Needed: a post that holds the rubber-like buffer of a robot's elbow stop, 1,500 a year.

It stands on a 19 mm steel plate, square to it, and is welded there. The plate has a reamed 20 mm hole right through. One of the M10 cap screws that hold the plate stands 37.3 mm from the hole's centre; its head, 16 mm across, bears on the plate's outer face and goes in after welding. Measure heights from the plate's outer face.

The buffer is a polyurethane sleeve with a 40 mm bore, 64 mm outside and 36 mm long. It has to sit between heights 29 and 65, where it meets the flank of the other arm. That flank begins 19 mm above the plate. A washer 50 mm across and an M8 screw retain the sleeve at the top.

In a crash the arm pushes sideways on the sleeve's middle with 8.9 kN, from either side. The post must not bend. There is coolant mist, and the assembly is painted.

A round post with three diameters is a plain turned part. S355 matches a welded joint and has strength to spare.

The spigot is 19.97 mm across and 15 mm long, so it slips into the reamed hole and holds the post square for welding, without coming through the plate.

The foot is 48 mm across and 29 mm high. It lifts the sleeve to its height and gives it a 4 mm shoulder all round. It also stays 8 mm inside the sleeve's outer surface, so the arm meets polyurethane first.

The top is 40 mm across and 36 mm long, the sleeve's own size. At its root the load bends it with 8.9 × 18 = 160 N m, or 26 MPa. At the plate the moment is 420 N m. An 8 mm fillet weld round the 48 mm foot sees about 41 MPa. But its toe reaches 32 mm from the post's axis, and the M10 screw's head begins at 29.3 mm, so the head would land 2.7 mm up on the weld. After welding, that screw's seat must be spot-faced 18 mm across, flush with the plate. This leaves the weld 4.3 mm wide on the plate there; even if it were that narrow all round, it would see only about 54 MPa.

An M8 thread, 20 mm deep, takes the end screw.

CAD program (OpenSCAD, mm):

```openscad
// Stop pin.

$fn = 96;

PITCH = 1.25;  // M8
TAP_DRILL = 6.8;
LEAD_IN = 0.5;  // chamfer at the mouth of a seat and on the end of a spigot
PLAY = 0.03;  // a spigot or a sliding shaft end under its H7 bore

BUFFER_BORE = 40;
BUFFER_LENGTH = 36;
STOP_PIN_FOOT = 29;
FOOT_D = 48;
SPIGOT_D = 20 - PLAY;
SPIGOT_LENGTH = 15;
END_SCREW = 8;
END_SCREW_DEPTH = 20;

top = STOP_PIN_FOOT + BUFFER_LENGTH;
eps = 0.01;

module blank() {
    spigot = SPIGOT_D / 2;
    foot = FOOT_D / 2;
    buffer = BUFFER_BORE / 2;
    rotate_extrude()
        polygon([
            [0, -SPIGOT_LENGTH],
            [spigot - LEAD_IN, -SPIGOT_LENGTH],
            [spigot, -SPIGOT_LENGTH + LEAD_IN],
            [spigot, 0],
            [foot - LEAD_IN, 0],
            [foot, LEAD_IN],
            [foot, STOP_PIN_FOOT - LEAD_IN],
            [foot - LEAD_IN, STOP_PIN_FOOT],
            [buffer, STOP_PIN_FOOT],
            [buffer, top - LEAD_IN],
            [buffer - LEAD_IN, top],
            [0, top]
        ]);
}

// A tapped hole down from z = 0, with its core drilled two pitches deeper.
module tapped_hole(d, depth) {
    r = d / 2;
    core = TAP_DRILL / 2;
    deep = depth + 2 * PITCH;
    point = 1 / tan(59);
    rotate_extrude()
        polygon([
            [0, eps],
            [r, eps],
            [r, -depth],
            [core, -depth],
            [core, -deep],
            [0, -deep - core * point]
        ]);
}

difference() {
    blank();
    // end screw
    translate([0, 0, top])
        tapped_hole(END_SCREW, END_SCREW_DEPTH);
}
```
